- Single-acting piston for a small rocking steam cylinder. Datum: the closed end of the bore.
- Bore: brass, 7.5 mm H7, open at 37.5 mm.
- The piston's crown travels from 2.5 to 21.5 mm. The steam port lies between 0.35 and 1.65 mm, and must stay uncovered.
- A 3 mm piston rod with an M2.5 end, 5 mm long, screws in from the open side. No steam may leak along its thread.
- Steam at up to 1.8 bar pushes the crown with 8 N. The cylinder swings with the rod, so there is little side load.
- Play in the bore may be at most 0.04 mm, or too much steam blows past.
- Oiled by hand before each run; wet steam, 130 °C.
- 600 a year, two per engine.

Rings for so small a bore would be fiddly and add friction, so the piston seals by its fit alone. It is turned to 7.48 mm, +0.010/−0.005. In a bore of 7.500 to 7.515 mm that leaves 0.010 to 0.040 mm of play.

Phosphor bronze runs well on brass with little oil, and expands at nearly the same rate, so the fit holds when hot.

The length is 11 mm, about one and a half diameters, which keeps it straight in the bore. At the outer end of the stroke 5 mm of bore still lies beyond it. Two grooves, 1 mm wide and 0.3 deep, hold oil. Edges are chamfered 0.3 mm.

The rod's hole is threaded 6 mm deep for a 5 mm end. The drill stops nearly 3 mm short of the crown, so no steam reaches the thread.

The part in CadQuery (millimetres):

```python
"""Piston. Here z = 0 is the crown, not the closed end of the bore; the rod screws in from the top."""

import cadquery as cq

PITCH = {2: 0.4, 2.5: 0.45, 3: 0.5, 5: 0.5, 6: 0.75}
RELIEF = 1
EDGE = 0.3
BORE = 7.5
PISTON_L = 11
PISTON_PLAY = 0.02
OIL_GROOVES = (2, 5)
GROOVE_H = 0.3
ROD_THREAD = 2.5
ROD_THREAD_L = 5


def drill(d, depth, top):
    """Drill bit with a conical tip, pointing down from the height top."""
    return (
        cq.Workplane("XZ", origin=(0, 0, top))
        .polyline([(0, 0), (d / 2, 0), (d / 2, -depth), (0, -depth - 0.3 * d)])
        .close()
        .revolve(360, (0, 0, 0), (0, 1, 0))
    )


d = BORE - PISTON_PLAY
p = cq.Workplane("XY").circle(d / 2).extrude(PISTON_L)
p = p.faces("<Z or >Z").edges().chamfer(EDGE)

for z in OIL_GROOVES:
    groove = (
        cq.Workplane("XY", origin=(0, 0, z))
        .circle(BORE / 2)
        .circle(d / 2 - GROOVE_H)
        .extrude(RELIEF)
    )
    p = p.cut(groove)

p = p.cut(drill(ROD_THREAD - PITCH[ROD_THREAD], ROD_THREAD_L + 2.5, PISTON_L))
p = p.faces(">Z").workplane(origin=(0, 0, PISTON_L)).hole(ROD_THREAD, ROD_THREAD_L + 1)

result = p
```
